A halogen lamp's coiled filament would show as bright stripes in a microscope's aperture. A disc in the beam has to scatter the light enough to blur it.

- It lies in a plastic slider made for standard 45 mm filters: bore 45.5 mm at the seat, 4 mm deep, with 42 mm clear through the seat.
- A round wire clip, 1.2 mm thick, snaps in behind it anywhere in the bore.
- The beam of a 100 W lamp passes through it all day. Heat-absorbing glass stands in front, but the disc still warms unevenly.
- The user takes it out, wipes it with ethanol and exchanges it for other filters.
- Colour must not change over the years.
- 2,000 a year.

Plastic diffusers yellow and soften in a lamp's beam, so this is glass. I choose borosilicate 3.3, because it expands little and so stands uneven warming.

The disc is cut from sheet, 45 mm across, to the filter standard. In the 45.5 mm bore that leaves half a millimetre of play, so the slider never squeezes it and it falls out easily once the clip is off.

At 2 mm thick, plus 1.2 mm for the clip, it takes 3.2 of the bore's 4 mm.

One face is ground matt; it does the scattering. The other stays polished, since a second matt face would cost more light.

Both rims have a ground bevel of 0.3 mm at 45°. Left sharp from cutting, they could cut the fingers that wipe the disc, and a chip in them is where uneven warming would start a crack. The flat faces are still 44.4 mm across, so they rest on the seat all round its 42 mm opening and reach under the clip's wire.

The model, in CadQuery:

```python
"""Filter."""

import cadquery as cq

result = cq.Workplane("XY").circle(22.5).extrude(2).edges("%CIRCLE").chamfer(0.3)  # both rims bevelled, for fingers and against chips
```
